- Joins a pump's outlet valve to the spout tube, and pulls off for cleaning. Datum: the outlet's axis, distances from the pump's axis.
- Valve: 10 mm spigot, from a collar's face at 30.6 mm to its end at 38 mm. Its end has a 3.4 mm hole. Behind it a sprung ball must be held with its face at 35.5 mm, and released when the coupling is off.
- Tube: 4 mm outside, its end at 45 mm.
- A shelf 2.2 mm below the axis is fixed from below by two 2.2 mm tapping screws, at 58.8 mm and 5.3 mm either side.
- Two spring tongues at 51 mm, 5 mm wide or more, 6.5 mm either side, click over an edge 2.2 mm below the axis.
- A rib at 61.2 mm pushes the coupling home.
- 1 bar; water, ethanol, bleach; 121 °C.
- 20,000 a year.

Reagent runs through it and it must grip without rubber, so it is moulded in ETFE, which resists bleach and is stiff enough for screws.

The valve's socket is 9.8 mm, 0.2 mm tight, over only the last 2 mm. The rest is slightly wider than the spigot, so the user fights friction over a short distance. At 1 bar the liquid pushes back with about 8 N.

A blade, 1 mm thick and 2.8 mm wide, passes through the 3.4 mm hole and stands 2.5 mm proud of the socket's floor. It holds the ball off its seat and leaves room for flow on both sides.

At the other end the tube enters a 3.8 mm socket, 9 mm deep, with a flared mouth. Side cores form both sockets.

Two wings end at 61 mm, 0.2 mm short of the rib. They carry the screw holes, 6 mm long, and lugs for the tongues. A barrel 18 mm wide hangs below the pipe; it is cored out to 11 mm to avoid a thick lump.

The part in build123d (millimetres):

```python
"""Coupling. Z is the pump's axis, pointing up; the outlet's axis lies at Z = 153, and the arm runs along it toward -X."""

from math import sqrt
from build123d import *

PRESS = 0.2
WALL = 2
FOOT = (Align.CENTER, Align.CENTER, Align.MIN)
VALVE_Z = 153
PORT_D = 10
OUTLET_X = 6.5
BALL_D = 5
CHAMBER_D = 6.4
OUTLET_L = 31.5
OUTLET_SEAT = 15
SPRING_WIRE = 0.35
SPRING_D = 4.8
SPRING_L = 8.3
SAFETY_BORE = 3.4
BLADE_T = 1
BLADE_W = 2.8
BLADE_L = 2.5


def ball_over(r):
    """From a ball's centre to a round edge of radius r that it rests on."""
    return sqrt(BALL_D**2 / 4 - r**2)


SEATED = BALL_D / sqrt(2) - CHAMBER_D / 2  # a ball's centre beyond the rim of its 90 degree seat
OUTLET_BALL_X = OUTLET_X + OUTLET_SEAT + SEATED
SPRING_X = OUTLET_BALL_X + ball_over(SPRING_D / 2 - SPRING_WIRE)
SAFETY_BALL_X = 2 * SPRING_X - OUTLET_BALL_X + SPRING_L
COUPLING_X = OUTLET_X + OUTLET_L
BARREL_X, BARREL_D, BARREL_Z, BARREL_BORE = 40, 18, 128, 11
SOCKET_L, SOCKET_LAND, NOSE_X, NOSE_D, TUBE_X = 7, 2, 54, 8, 45
SCREW_X = 58.8
SCREW_Y = 5.3
SCREW_D = 2.2
WING_H = 6
TUBE_D = 4
SHELF_Z = VALVE_Z - TUBE_D / 2 - 0.2
TONGUE_X = 51
TONGUE_W = 6.2
TONGUE_Y = 6.5
DETENT_Z = SHELF_Z


def profile(points, plane=Plane.XZ):
    """A closed outline; a third number rounds that corner."""
    with BuildSketch() as outline:
        Polygon(*[p[:2] for p in points], align=None)
        for x, y, radius in (p for p in points if len(p) == 3):
            fillet(outline.vertices().sort_by_distance((x, y, 0))[0], radius)
    return plane * outline.face()


def along_arm(z=VALVE_Z):
    """The arm's middle plane; its first coordinate is the distance from the pump's axis."""
    return Plane((0, 0, z), x_dir=(-1, 0, 0), z_dir=(0, 1, 0))


r, mouth, socket_r, land = BARREL_D / 2, COUPLING_X - SOCKET_L, (PORT_D - PRESS) / 2, COUPLING_X - SOCKET_LAND
with BuildPart() as wing:
    with BuildSketch(Plane.XY.offset(VALVE_Z)) as plan:
        with Locations((-SCREW_X, SCREW_Y)):
            Circle(SCREW_D)
        with Locations((-SCREW_X, TUBE_D / 2 + 0.6)):
            Rectangle(SCREW_X - BARREL_X - r + 1.5, 3, align=Align.MIN)
    extrude(amount=SHELF_Z + WING_H - VALVE_Z, taper=1)
    extrude(plan.sketch, amount=SHELF_Z - VALVE_Z)
    with Locations((-SCREW_X, SCREW_Y, SHELF_Z)):
        Cone(0.41 * SCREW_D, 0.36 * SCREW_D, WING_H, align=FOOT, mode=Mode.SUBTRACT)
    with Locations((-TONGUE_X, TONGUE_Y - 0.1, DETENT_Z)):
        Box(TONGUE_W - 1, 2, VALVE_Z - DETENT_Z, align=(Align.CENTER, Align.MAX, Align.MIN))
with BuildPart() as coupling:
    revolve(profile([(BARREL_BORE / 2, BARREL_Z), (r - 1.8, BARREL_Z, 2), (r - 0.2, BARREL_Z + 6, 8), (r, VALVE_Z), (0, VALVE_Z), (0, VALVE_Z - WALL), (BARREL_BORE / 2 - 0.25, VALVE_Z - WALL)], Plane.XZ.shift_origin((-BARREL_X, 0, 0))),
            Axis((-BARREL_X, 0, 0), (0, 0, 1)))
    pipe = along_arm()
    revolve(profile([(mouth - 0.2, 0), (mouth - 0.2, socket_r + 1.8), (COUPLING_X + 1, socket_r + 1.8), (COUPLING_X + 3.5, NOSE_D / 2), (NOSE_X, NOSE_D / 2), (NOSE_X, 0)], pipe), Axis(pipe.origin, pipe.x_dir))
    add([wing.part, mirror(wing.part, Plane.XZ, mode=Mode.PRIVATE)])
    revolve(profile([(mouth - 0.2, 0), (mouth - 0.2, socket_r + 0.6), (mouth + 0.6, PORT_D / 2 + 0.08), (land - 0.8, PORT_D / 2 + 0.04), (land, socket_r), (COUPLING_X, socket_r), (COUPLING_X, SAFETY_BORE / 2),
                     (TUBE_X, SAFETY_BORE / 2), (TUBE_X, (TUBE_D - PRESS) / 2), (NOSE_X - 1, (TUBE_D - PRESS) / 2), (NOSE_X, TUBE_D / 2 + 0.2), (NOSE_X, 0)], pipe), Axis(pipe.origin, pipe.x_dir), mode=Mode.SUBTRACT)
    blade = SAFETY_BALL_X + BALL_D / 2
    extrude(profile([(blade, -BLADE_W / 2), (COUPLING_X + 0.3, -BLADE_W / 2), (COUPLING_X + 0.3, -2), (COUPLING_X + BLADE_L, -2), (COUPLING_X + BLADE_L, 2), (COUPLING_X + 0.3, 2), (COUPLING_X + 0.3, BLADE_W / 2), (blade, BLADE_W / 2)], pipe),
            amount=BLADE_T / 2, both=True)

result = coupling.part
```
